We need the left landing skid of a toy helicopter that really drives on hidden wheels. It completes the look, and it is what the toy lands on when it tips over.

Measure x aft from the rotor's axis, y out from the middle, z up from the floor.

- The chassis's side is at y 25. Two lugs stand beside it, with pilots for 2.3 mm screws at x -16 and x 26, both at y 28.3. Their tops are at z 14.5 and z 18.5.
- A dummy wheel, 28 mm across, is centred at x 54, z 18. Its outer face is at y 42.6, and the skid passes outside it.
- A folded pod hangs over the front half. Its lowest point there is z 12, at x -42.
- Keep 3 mm off the floor.

Load: the whole toy, 4.2 N, on the skid's outer edge. Falls from a table come on top. 200,000 a year.

The skid has to reach from lugs at y 28.3 to a runner beyond y 42.6, so I mould runner and both struts as one ABS piece. The runner is a shell open below, with 1.6 mm walls, from y 43 to 51 and about 106 mm long. Its lower edge is nowhere below z 3.5, clear of the floor. Its top comes down to z 9.8 at x -42, 2.2 mm under the folded pod, because the pod hangs on a loose pivot 85 mm further aft. Play of 0.17 mm in a hub 13 mm long lets it sag 0.17 mm × 85 / 13 = 1.1 mm there, and up to 1.5 mm because the pin is canted. That leaves 0.7 mm. A top 2 mm higher would start only about 0.2 mm under the pod, which would then sag onto it.

Each strut is 12.5 mm wide and 1.8 mm thick. It lies flat on its lug, bends at y 31 and slopes down into the runner's inner flank. The rear one drops at 37°, which leaves 1.44 mm square to its faces. If it carries the toy alone, 4.2 N × 22 mm / 4.3 mm³ = 21 MPa, about half of what ABS bears. Falls are to be tested.

One 2.6 mm hole in each strut takes a screw from above. The raised plate on the outer side, its four blind holes and the sunk line on top are decoration; the holes need a side core. A solid plate would make the outer wall 3.6 mm thick, over twice the rest, so it would show sink marks and slow the moulding. So I core the plate out from below to leave 1.6 mm, and keep its upper edge below the runner's, so that the core doesn't thin the runner's top. The holes are only 0.8 mm deep, with 0.8 mm left behind them, so that they stay blind.

The model, in CadQuery:

```python
"""Left skid. It lies on -y: the brief's y, out from the middle, is -y here."""

import math
import cadquery as cq

WALL = 1.6
DRAFT = 0.7
CLEAR = 2.6
CHASSIS_HALF = 25
SKID_IN, SKID_OUT, SKID_PLATE_Y, SKID_LOW = 43, 51, 53, 3.5
SKID_TOP = [(-49.5, 9), (-42, 9.8), (-22, 13), (-6, 12), (12, 10.5), (28, 11), (42, 13.5), (52, 16), (57, 14)]  # low at the front, where the folded pod may sag
SKID_SLOPE, SKID_STEP, SKID_NOSE = 1.2, (44, 8), 5.8
SKID_PLATE = [(-34, SKID_LOW), (-34, 6), (-23, 11.5), (3, 8.7), (19, 8.8), (39, 10.3), (43, 7), (43, SKID_LOW)]
SKID_LINE, SKID_LINE_Y = (-17, 42), 49.2
SKID_HOLE, SKID_HOLE_AT, SKID_HOLE_PITCH, SKID_HOLES = 2.8, (-2, 6.1), 7.3, 4
STRUTS = [(-16, -15, 14.5), (26, 31.5, 18.5)]  # x at the chassis, x at the skid, height of the lug
STRUT_W, STRUT_T, STRUT_KNEE, LUG_Y = 12.5, 1.8, 31, 28.3


def polar(at, length, angle):
    return at[0] + length * math.cos(math.radians(angle)), at[1] + length * math.sin(math.radians(angle))


def bearing(a, b):
    return math.degrees(math.atan2(b[1] - a[1], b[0] - a[0]))


GROOVE = 0.9
GROOVE_DEEP = 0.35
FAR = 200


def side(y):
    """The plane y to the left of the middle: its x and y are the toy's x and z."""
    return cq.Workplane("XZ", origin=(0, -y, 0))


def level(z):
    return cq.Workplane("XY", origin=(0, 0, z))


def inset(corners, by):
    """The outline with every side moved in."""
    turn = math.copysign(1, sum(a[0] * b[1] - b[0] * a[1] for a, b in zip(corners, corners[1:] + corners[:1])))
    out = []
    for a, b, c in zip(corners[-1:] + corners, corners, corners[1:] + corners[:1]):
        bend = (bearing(b, c) - bearing(a, b) + 180) % 360 - 180
        out.append(polar(b, by / math.cos(math.radians(bend / 2)), bearing(a, b) + bend / 2 + 90 * turn))
    return out


def skid_form(wall=0):
    low = SKID_LOW - float(wall > 0)
    x0, x1 = SKID_TOP[0][0], SKID_TOP[-1][0]
    wires = []
    for y, drop in ((SKID_IN - 1, -0.2), (SKID_OUT + 1, SKID_SLOPE + 0.2)):
        crest = [(x, z - drop - wall) for x, z in SKID_TOP]
        wires.append(side(y).spline(crest).lineTo(x1, low).lineTo(x0, low).close().val())
    outline = (
        cq.Sketch()
        .rect(x1 - x0 - 0.4 - 2 * wall, SKID_OUT - SKID_IN - 2 * wall)
        .vertices()
        .fillet(2.5 - wall)
    )
    sides = (
        cq.Workplane("XY", origin=((x0 + x1) / 2, -(SKID_IN + SKID_OUT) / 2, low))
        .placeSketch(outline)
        .extrude(16, taper=1.5)
    )
    return cq.Workplane(obj=cq.Solid.makeLoft(wires, True)).intersect(sides)


SKID_BEHIND = [(-FAR, -FAR), (-FAR, SKID_NOSE), (SKID_TOP[0][0], SKID_NOSE), (SKID_PLATE[0][0], SKID_LOW), (SKID_STEP[0], SKID_LOW), (SKID_STEP[0] + 2, SKID_STEP[1]), (FAR, SKID_STEP[1]), (FAR, -FAR)]


def strut_end(x):
    return SKID_TOP[2 if x < 0 else 5][1] - STRUT_T - 0.4


def strut(x, out_x, z):
    """From the chassis's lug down to the skid."""
    wires = [
        cq.Workplane("XZ", origin=(cx, -y, h)).rect(STRUT_W, STRUT_T, centered=(True, False)).val()
        for cx, y, h in ((x, CHASSIS_HALF + 0.2, z), (x, STRUT_KNEE, z), (out_x, SKID_IN + 1, strut_end(x)))
    ]
    return cq.Workplane(obj=cq.Solid.makeLoft(wires, True))


def strut_foot(x, out_x):
    """The pad under the strut's end, widening upwards by the draft."""
    top = strut_end(x) + 1
    height = top - SKID_LOW
    wider = 2 * height * math.tan(math.radians(DRAFT))
    return (
        cq.Workplane("XY", origin=(out_x, -SKID_IN - 0.5, top))
        .workplane(invert=True)
        .rect(STRUT_W - 1.6 + wider, 1.2 + wider)
        .extrude(height, taper=DRAFT)
    )


SKID_HOLE_FLOOR = SKID_PLATE_Y - 0.9  # half way through the plate's wall, whose face leans in


def skid_holes():
    return [(SKID_HOLE_AT[0] + k * SKID_HOLE_PITCH, SKID_HOLE_AT[1]) for k in range(SKID_HOLES)]


def make_left_skid():
    plate = side(SKID_OUT - 1).polyline(SKID_PLATE).close().extrude(4).intersect(
        level(SKID_LOW)
        .polyline([(-33.5, -SKID_OUT + 1), (-31.5, -SKID_PLATE_Y), (42.5, -SKID_PLATE_Y), (42.8, -SKID_OUT + 1)])
        .close()
        .extrude(12, taper=2)
    )

    # cores the plate out from below, and opens into the runner's room
    room = inset([(SKID_PLATE[0][0], 0), *SKID_PLATE[1:-1], (SKID_PLATE[-1][0], 0)], WALL)
    plate_room = side(SKID_OUT - 3).polyline(room).close().extrude(4).intersect(
        level(SKID_LOW - 1)
        .polyline([(-32, -SKID_OUT + 3), (-30.6, -SKID_PLATE_Y + WALL), (41, -SKID_PLATE_Y + WALL), (41.2, -SKID_OUT + 3)])
        .close()
        .extrude(12, taper=2)
    )

    line = (
        level(SKID_LOW + 1)
        .center(sum(SKID_LINE) / 2, -SKID_LINE_Y)
        .rect(SKID_LINE[1] - SKID_LINE[0], GROOVE)
        .extrude(16)
        .cut(skid_form(GROOVE_DEEP))
    )

    skid = skid_form().cut(line).union(plate)
    for x, out_x, z in STRUTS:
        skid = (
            skid.union(strut(x, out_x, z))
            .union(strut_foot(x, out_x))
            .cut(level(z).center(x, -LUG_Y).circle(CLEAR / 2).extrude(STRUT_T))
        )
    return (
        skid.cut(skid_form(WALL))
        .cut(plate_room)
        .cut(side(0).polyline(SKID_BEHIND).close().extrude(FAR, both=True))
        .cut(side(SKID_HOLE_FLOOR).pushPoints(skid_holes()).circle(SKID_HOLE / 2).extrude(4))
    )


result = make_left_skid()
```
